- Seals the screwed-in outlet valve of a drone's spray tank against the tank's bush.
- Bush: flat face 38 mm across, round an M24 internal thread.
- Valve: M24 thread, a relief 21.5 mm across and 3.5 mm long, then a flat shoulder shaped as a hexagon, 31.2 mm across flats. Both faces are moulded HDPE.
- The shoulder turns against this part as the valve is tightened with a spanner.
- Pressure: the head of a full tank, under 0.1 bar.
- Users unscrew the valve for cleaning, so the part is reused and must not drop off.
- Constant contact with pesticides and their solvents.
- 6,000 a year.

Solvents in the spray decide the material: FKM bears them for longer than common rubbers. The pressure is tiny, so a flat ring is enough, and no groove is needed in either moulding.

The bore is 22 mm. At 24 mm, the size of the thread's crests, the ring would slide over them and lie round the relief, but it would slide off as easily: nothing would keep it on the valve when that comes out and is tipped over. At 22 mm it stretches by 9% to pass the crests and sits behind them in the 21.5 mm relief, caught by 1 mm all round, while the band between the two flat faces stays 3.5 mm wide. The outside is 31 mm, just within the hexagon's flats. The shoulder therefore presses the full width of that 3.5 mm band all round, and no edge hangs out to curl as the valve turns.

I take 2 mm sheet, squeezed by a fifth to 1.6 mm. That leaves enough give for moulded faces that aren't perfectly flat. A steel-rule die cuts the ring in one stroke.

The part in CadQuery (millimetres):

```python
"""Valve gasket."""

import cadquery as cq

GASKET = 2
VALVE_THREAD = 24

# stretched over the thread, whose crests keep it in the relief
result = cq.Workplane("XY").circle(31 / 2).circle((VALVE_THREAD - 2) / 2).extrude(GASKET)
```
